A castor wheel for a pool cleaner is built from two equal side pieces that clamp a soft tread between them; design that side piece. The tread is a ring 9 mm wide, 76.4 mm inside and 86 mm outside. The wheel turns on a fixed 8 mm stainless pin between fork arms 52.8 mm apart, and the arms keep the two sides together. Each side carries up to 15 N when the full machine stands on the pool's edge. The wheel works under water and must not float, since the whole machine weighs only 14 N there. It also has to roll over wrinkles in a vinyl liner without an edge that cuts. At four to a machine we need 600,000 a year.

A solid side would be slow to mould, and a closed hollow one would float: a wheel this size holds well over 100 cm³ of air, more than 1 N of lift. So the piece is a hollow dome in ABS with four notches, 3 mm wide, that pass 1.2 mm beside the tread and let the wheel fill.

It is 26 mm deep, so two make 52 mm and leave 0.8 mm of play in the fork. A seat 76.8 mm across stretches the tread slightly and holds it. Beside the tread a rim of 83.4 mm stops it from moving sideways and stays 1.3 mm off the floor. From there the outside rounds off into the dome. The rim's own edge is square, but it lies against the tread, which stands proud of it.

The hub runs the full depth, so the two hubs meet in the middle. Its bore is 8.24 mm there and opens to 8.76 mm outside, for draft. The piece needs no slides.

CAD program (build123d, mm):

```python
"""Castor half."""

import math
from build123d import *

WALL = 2.5
DRAFT = 1.0
CASTOR_RADIUS = 43
CASTOR_HALF, TREAD_WIDTH, TREAD_SEAT = 26, 9, 38
CASTOR_VENTS, CASTOR_VENT = 4, (3, 1.2)  # notches beside the tread that let the wheel fill with water
PIN_D = 8


def tan(degrees):
    return math.tan(math.radians(degrees))


def outline(corners, radius=0.0, grow=0.0, z=0.0):
    """A polygon (counter-clockwise) with rounded corners, moved outward by grow."""
    points = [Vector(*c[:2], z) for c in corners]
    radii = radius if isinstance(radius, (tuple, list)) else [radius] * len(points)
    bends = []
    for before, at, after, r in zip([points[-1], *points], points, [*points[1:], points[0]], radii):
        come, go = (at - before).normalized(), (after - at).normalized()
        turn = math.atan2(come.cross(go).Z, come.dot(go))
        out = Vector((come + go).Y, -(come + go).X).normalized()
        at += out * (grow / math.cos(turn / 2))
        r = r and max(r + math.copysign(1, turn) * grow, 0.3)
        back = r * abs(math.tan(turn / 2))
        bends.append((at - come * back, at - out * math.copysign(r / math.cos(turn / 2) - r, turn), at + go * back) if r else (at,))
    edges = []
    for bend, following in zip(bends, [*bends[1:], bends[0]]):
        edges += [Edge.make_three_point_arc(*bend)] if len(bend) > 1 else []
        edges.append(Edge.make_line(bend[-1], following[0]))
    return Wire(edges)


def box(x0, x1, y0, y1):
    return [(x0, y0), (x1, y0), (x1, y1), (x0, y1)]


def prism(corners, z0, z1, radius=0.0, draft=0.0, grow=0.0):
    """The outline at z0, drawn to z1; it narrows on its way by the draft."""
    foot = outline(corners, radius, grow, z0)
    if not draft:
        return Solid.extrude(Face(foot), (0, 0, z1 - z0))
    return Solid.make_loft([foot, outline(corners, radius, grow - abs(z1 - z0) * tan(draft), z1)], ruled=True)


def section(profile, radius=0.0):
    """A sketch of (radius, z) corners, to be revolved about z."""
    return Face(Plane.XZ * outline(profile, radius))


def castor_vent():
    width, depth = CASTOR_VENT
    return prism(box(TREAD_SEAT - 5, CASTOR_RADIUS + 1, -width / 2, width / 2), TREAD_WIDTH / 2 + depth, -1, draft=-DRAFT)


edge, rim_radius = TREAD_WIDTH / 2, CASTOR_RADIUS - 1.3
with BuildPart() as half:
    revolve(section([
        (PIN_D / 2 + 0.12, 0), (6.3, 0), (6.6, CASTOR_HALF - WALL), (TREAD_SEAT - 3.2, CASTOR_HALF - WALL - 2.8), (TREAD_SEAT - 1.5, edge + 1), (TREAD_SEAT - 1.4, 0), (TREAD_SEAT + 0.4, 0), (TREAD_SEAT + 0.5, edge),
        (rim_radius, edge), (TREAD_SEAT - 0.8, CASTOR_HALF - 3), (9, CASTOR_HALF), (PIN_D / 2 + 0.38, CASTOR_HALF),
    ], (0, 0, 0, 15, 0, 0, 0, 0, 0, 19, 0, 0)), Axis.Z)
    with PolarLocations(0, CASTOR_VENTS, 180 / CASTOR_VENTS):
        add(castor_vent(), mode=Mode.SUBTRACT)

result = half.part
```
